The side door of a low indoor robot has a steel frame clad in two panels. This is the upper, white one. Datum: x from the door's middle, seen from outside; y from the robot's centre plane; z from the floor.

- Door frame: outer face at y = 220. Thread-forming 4.2 mm screws come through it at (x, z) = (±88, 218) and (0, 214).
- Fixed panels either side start at x = ±109.6. Their skin stands at y = 250 up to z = 202, then leans in to 234 at z = 246.5; continue it.
- Lower panel: outer face at y = 246.5, top edge at z = 186. Overlap it by about 5 mm.
- Rubber seal on the deck: underside at z = 246, side face at y = 231.5. Squeeze both by about 0.5 mm.
- Latch body, 19.4 mm wide, centred at x = -59, from z = 230.3 up.
- Dripping water, knocks, -10 to 40 °C.
- 800 a year.

The panel must carry on the neighbours' skin, press on a seal and hide its screws, so I mould it in ABS with a 2.8 mm wall and pull it along y.

It is 216.8 mm long, which leaves a 1.2 mm seam at each end. It runs from z = 181 to 246.5: the top edge squeezes the seal's head by 0.5 mm, and the inner face, at about y = 231, presses its side. The lower outer edge has a 2.2 mm bevel.

Three bosses reach in to the frame at y = 220. They are 8 mm wide at the tip, taper for the pull and have four gussets each. The wall round each 3.3 mm pilot hole is about 3 mm thick at its root, more than the 2.8 mm skin that it stands on. On a plain skin it would leave a sink mark on the white face: a ball 3.6 mm across fits into such a root. So the holes run 1 mm into the skin, with ends that slope as it does, and 1.8 mm of it is left all over (square ends would leave only 1.3 mm at their upper edge). A groove 0.8 mm deep and 1.5 mm wide also runs round each boss in the skin's inner face, between the gussets. Together they bring the ball down to about 3.1 mm, and 3.3 mm at a gusset, close to the 3.05 mm of a usual rib, 60% as thick as its skin.

A 20 mm notch, open at the top, takes the latch with 0.3 mm a side. It runs straight through along the pull, so it needs no slide: the mould shuts on itself there.

The part in CadQuery (millimetres):

```python
"""Door cover, drawn on the robot's -y side: the brief's y is -y here, x and z are the same."""

import cadquery as cq

HALF_W = 250
WALL, LEG_DRAFT = 2.8, 1.1  # moulded covers
SEAM_X, SEAM_GAP = 109, 1.2
RIM_Z, CREASE_Z, TOP_LEAN = 246.5, 202, 16
WAIST_Z, CHIN_Z = 181, 146  # lower edge of the white covers along the sides, and round the nose
EDGE_BEVEL = 2.2
LATCH_X, LATCH_W, LATCH_Z = -59, 20, 230
BOSS_D, BOSS_PILOT = 8, 3.3  # for 4.2 thread-forming screws
GROOVE_D, GROOVE_DEEP = 12.3, 0.8  # core of the groove round a boss's root, which leaves it 1.5 wide
DOOR_COVER_BOSSES = ((-88, 218), (88, 218), (0, 214))  # x, z
DOOR_Y = 220


def cover_rows(depth):
    """Inset and height along the white covers, at a depth under the skin."""
    return [(depth, CHIN_Z - 40), (depth, CREASE_Z - depth / 6), (depth + 2 * TOP_LEAN, 2 * RIM_Z - CREASE_Z - depth / 6)]


def side_body(rows):
    """The solid inside the skin along a door."""
    skin = [(inset - HALF_W, z) for inset, z in rows]
    points = [*skin, (-150, rows[-1][1]), (-150, rows[0][1])]
    return cq.Workplane("YZ").polyline(points).close().extrude(150, both=True)


def door_plane(x, y, z):
    return cq.Workplane("XZ", origin=(x, -y, z))


def screw_boss(x, z, depth):
    """A boss with four gussets, from the door out to the wall at a depth under the skin."""
    lean = TOP_LEAN / (RIM_Z - CREASE_Z)
    reach = HALF_W - depth - DOOR_Y - (z - CREASE_Z + depth / 6) * lean
    boss = door_plane(x, DOOR_Y, z).circle(BOSS_D / 2).extrude(reach + 5, taper=-LEG_DRAFT)
    gusset = (
        door_plane(x, DOOR_Y + 3, z)
        .rect(BOSS_D - 1, 1.2)
        .workplane(offset=reach + 1)
        .rect(2 * BOSS_D, 1.8)
        .loft(ruled=True)
    )
    crossing = gusset.rotate((x, 0, z), (x, 1, z), 90)
    return boss.union(gusset).union(crossing).intersect(side_body(cover_rows(depth)))


def screw_cores(width, room):
    """Round cores that narrow from the door out to the wall round the room, with ends that slope as it does."""
    return (
        door_plane(0, DOOR_Y, 0)
        .pushPoints(DOOR_COVER_BOSSES)
        .circle(width / 2)
        .extrude(30, taper=0.55)
        .intersect(room)
    )


half, room = SEAM_X - SEAM_GAP / 2, side_body(cover_rows(WALL - 1))

latch_notch = (
    door_plane(LATCH_X, DOOR_Y, LATCH_Z + 15)
    .placeSketch(cq.Sketch().rect(LATCH_W, 30).vertices().fillet(3))
    .extrude(30, taper=-0.6)
)

cover = (
    side_body(cover_rows(0))
    .intersect(
        cq.Workplane("XY", origin=(0, -300, WAIST_Z))
        .box(2 * half, 300, RIM_Z - WAIST_Z, centered=(True, False, False))
    )
    .faces("<Z")
    .edges("<Y")
    .chamfer(EDGE_BEVEL)
    .cut(side_body(cover_rows(WALL)))
    .cut(latch_notch)
    .cut(screw_cores(GROOVE_D, side_body(cover_rows(WALL - GROOVE_DEEP))))  # the bosses fill all but the grooves
)
for x, z in DOOR_COVER_BOSSES:
    cover = cover.union(screw_boss(x, z, WALL - 1))
cover = cover.cut(screw_cores(BOSS_PILOT, room))  # 1 into the skin, against sink marks

result = cover
```
